In a rod feeder, pads on a moving chain are squeezed onto the rod from both sides. Behind the pads' flat backs runs an endless chain of hardened rollers. This part is the track that those rollers run round.

- Rollers: 38 of them, 10 mm thick, at a pitch of 12.7, with side plates 56 mm apart inside.
- Two 24.96 mm pins, 94 mm apart, carry the part. The pads' backs move parallel to the line of the pins, 28.5 mm from it.
- The pads are 55 mm wide and 25.4 apart. A slot 35 wide runs along the middle of each back, so a pad bears on the rollers by two lands, each 10 wide.
- Squeeze: 48.2 kN in all, each pad standing on at least one roller. At least six pads must share it.
- Grit and water get in; the surface must not dent.
- 8 a year.

The pads' backs are 28.5 from the pins and the rollers take 10, so the race lies 18.5 from the pin line. With half-round ends of the same radius the piece is 37 thick, and the rollers' centres turn on a radius of 23.5. The chain's length does the rest: 38 x 12.7 / 2 - π x 23.5 leaves a straight run of 167.5. That is 6.6 pad pitches, so six pads always bear.

At worst each roller then carries 8 kN, and hands it on mainly under the pad's two lands. Reckoned on their 20 mm alone, that is about 1,700 MPa of contact pressure. Under a roller, steel first gives way at about 1.67 times its yield. Mild steel would dent. Plate of 450 HB, with a yield near 1,200 MPa, holds to about 2,000, so it stays elastic and needs no heat treatment after machining, so nothing warps.

The width is 55, like the pads, half a millimetre clear of the side plates on each side. It is milled all round. Two 25 mm holes are reamed 94 apart for the pins, with 6 mm of steel left beside them, and the piece is blackened.

CAD program (CadQuery, mm):

```python
"""Skate. The race of a backing chain, as wide as the pads."""

from math import pi
import cadquery as cq

PAD_W = 55
BACKING_D, BACKING_PITCH, BACKING_LINKS = 10, 12.7, 38  # the roller chain that runs round each skate, under the pads' backs
SKATE_R = 18.5
SKATE_PINS = (868, 962)
SKATE_PIN_D = 25
BACKING_R = SKATE_R + BACKING_D / 2
SKATE_L = BACKING_PITCH * BACKING_LINKS / 2 - pi * BACKING_R
CLAMP_Z = sum(SKATE_PINS) / 2

result = (
    cq.Workplane("XY")
    .slot2D(SKATE_L + 2 * SKATE_R, 2 * SKATE_R, 90)
    .extrude(PAD_W / 2, both=True)
    .faces(">Z")
    .workplane(origin=(0, 0, 0))
    .pushPoints([(0, z - CLAMP_Z) for z in SKATE_PINS])
    .hole(SKATE_PIN_D)
)
```
